- Pivot for a cabinet door's stay. One pin joins the stay to the door's bracket, the other runs in the stay's slot and stops the door at 110°.
- The stay is 3 mm thick. Its round hole and its slot are both 8.2 mm wide.
- The bracket is 3 mm thick with a 6.2 mm hole, and can be reached from both sides.
- The stay must turn and slide freely for the cabinet's life, yet the pin must stay tight in the bracket.
- Load: about 130 N across the pin, in the middle of the stay's thickness, from a 20 N push at the door's edge. A swung door adds a shock.
- Dry plant room up to 40 °C, no upkeep.
- Yearly need: 1,200.

A plain screw would either pinch the stay or work loose. A shoulder separates the two jobs: the nut clamps the shoulder to the bracket, and the stay moves on the shoulder.

- **Shoulder:** 8 mm in diameter for the 8.2 mm hole and slot, and 3.4 mm long, which leaves the 3 mm stay 0.4 mm of play however hard the nut is pulled.
- **Head:** 13 mm across flats and 4 high. It covers the slot's edges by 2.4 mm on each side and takes a common spanner.
- **Thread:** M6 × 12. The bracket takes 3 mm, and the rest is enough for a lock nut, which holds against the door's knocks.
- **Undercut:** 4.5 mm in diameter behind the thread, so that the shoulder seats flat. It is the weakest section: 130 N × 3.7 mm / 8.9 mm³ = 54 MPa in bending at its far end, even without help from the clamped shoulder.

It is turned from hexagon bar, so the head needs no milling. 11SMnPb30 suits the threading, and zinc plating keeps off rust.

The part in CadQuery (millimetres):

```python
"""Stay pin."""

import math

import cadquery as cq

STAY_T = 3
STAY_PLAY = 0.2
STAY_PIN_D, STAY_HEAD_AF, STAY_HEAD_H, STAY_THREAD_L = 8, 13, 4, 12
PITCH = {3: 0.5, 4: 0.7, 5: 0.8, 6: 1, 8: 1.25, 12: 1.75}
RELIEF_W, THREAD_LEAD = 2, 0.8  # undercut behind a turned thread; chamfer at its start


def threaded_end(d, z, length):
    """A stud under a shoulder at z, with its chamfer and undercut."""
    relief = (
        cq.Workplane("XY", origin=(0, 0, z))
        .circle(d / 2 - 0.75 * PITCH[d])
        .extrude(-RELIEF_W)
    )
    return (
        cq.Workplane("XY", origin=(0, 0, z - length))
        .circle(d / 2)
        .extrude(length - RELIEF_W)
        .faces("<Z")
        .edges()
        .chamfer(THREAD_LEAD)
        .union(relief)
    )


thread = 6
thread_l = STAY_THREAD_L
d = STAY_PIN_D
shoulder = STAY_T + 2 * STAY_PLAY
af = STAY_HEAD_AF
head = STAY_HEAD_H

hexagon = (
    cq.Workplane("XY", origin=(0, 0, shoulder))
    .polygon(6, af / math.cos(math.pi / 6))
    .extrude(head)
)

pin = (
    cq.Workplane("XY")
    .circle(d / 2)
    .extrude(shoulder)
    .union(hexagon)
    .union(threaded_end(thread, 0, thread_l))
)

result = pin
```
